The lowest load level of a serving robot is a well with the fuses and circuit boards underneath, so its floor must lift out for service yet keep spilled drinks away from them; we need 2,000 of these floors a year. The well's bottom is a superellipse of 340 x 276 mm, exponent 4.5, with a ledge 10 mm wide or more and foam on it that is squeezed to 2 mm. From there up, the well widens by 0.4 mm a side for each mm of height. Threaded M3 inserts stand level with the foam at (±90, ±125) and (±157, 0) from the centre. The floor carries 10 kg, and a loose mat must lie flat on it.

A flat plate does all of this, so I cut it from sheet: 336 x 272 mm with 80 mm corners, which follows the well's rounded corners. At the plate's underside, 2 mm above the ledge, this leaves 2.8 mm to the well in the middle of each side, but only 0.8 mm on the long sides where the corners begin.

The thickness comes from the screws and the load. The mat needs sunk heads, and a countersunk M3 head is 1.86 mm high, so 2 mm just takes it. With 100 N spread over it and its rim on the ledge, 2 mm of aluminium sags by an estimated 0.6 mm. At 1 mm it would be only an eighth as stiff in bending.

Six screws press the plate down on the inserts, which set the foam's squeeze however hard they are tightened. Aluminium 5052 resists salty and sour spills without a coating, and weighs a third of steel, which a technician notices when lifting it out. It is laser cut, then drilled and countersunk in a jig.

CAD program (build123d, mm):

```python
"""Hatch."""

from build123d import *

SIDES = (-1, 1)
UP = Vector(0, 0, 1)
DOWN = Vector(0, 0, -1)
CLEARANCE = {2.9: 3.4, 3: 3.4, 3.5: 4, 4: 4.5, 5: 5.5, 6: 6.6}
HATCH = (336, 272)
HATCH_R = 80
HATCH_T = 2
HATCH_SCREWS = [(s * x, y) for s in SIDES for x, y in ((90, -125), (157, 0), (90, 125))]


def turned(profile, at=(0, 0, 0), way=UP, angle=360):
    """A profile of (radius, height) revolved about a way."""
    return Plane(origin=at, z_dir=way) * Solid.revolve(Face(Wire.make_polygon([(r, 0, z) for r, z in profile])), angle, Axis.Z)


def countersunk(at, way, depth, screw=3):
    """A hole for an ISO 10642 screw."""
    head, hole = CLEARANCE[screw], CLEARANCE[screw] / 2
    return turned([(0, -1), (head, -1), (head, 0), (hole, head - hole), (hole, depth), (0, depth)], at, way)


def rounded(corners, radius):
    """A polygon with rounded corners."""
    face = Face(Wire.make_polygon(corners))
    return face.fillet_2d(radius, face.vertices())


def frame(x0, x1, y0, y1, radius=0.0):
    corners = [(x0, y0), (x1, y0), (x1, y1), (x0, y1)]
    return rounded(corners, radius) if radius else corners


def hatch_outline(inset):
    return rounded(frame(inset - HATCH[0] / 2, HATCH[0] / 2 - inset, inset - HATCH[1] / 2, HATCH[1] / 2 - inset), HATCH_R - inset)


with BuildPart() as hatch:
    extrude(hatch_outline(0), HATCH_T, UP)
    add([countersunk((x, y, HATCH_T), DOWN, HATCH_T) for x, y in HATCH_SCREWS], mode=Mode.SUBTRACT)

result = hatch.part
```
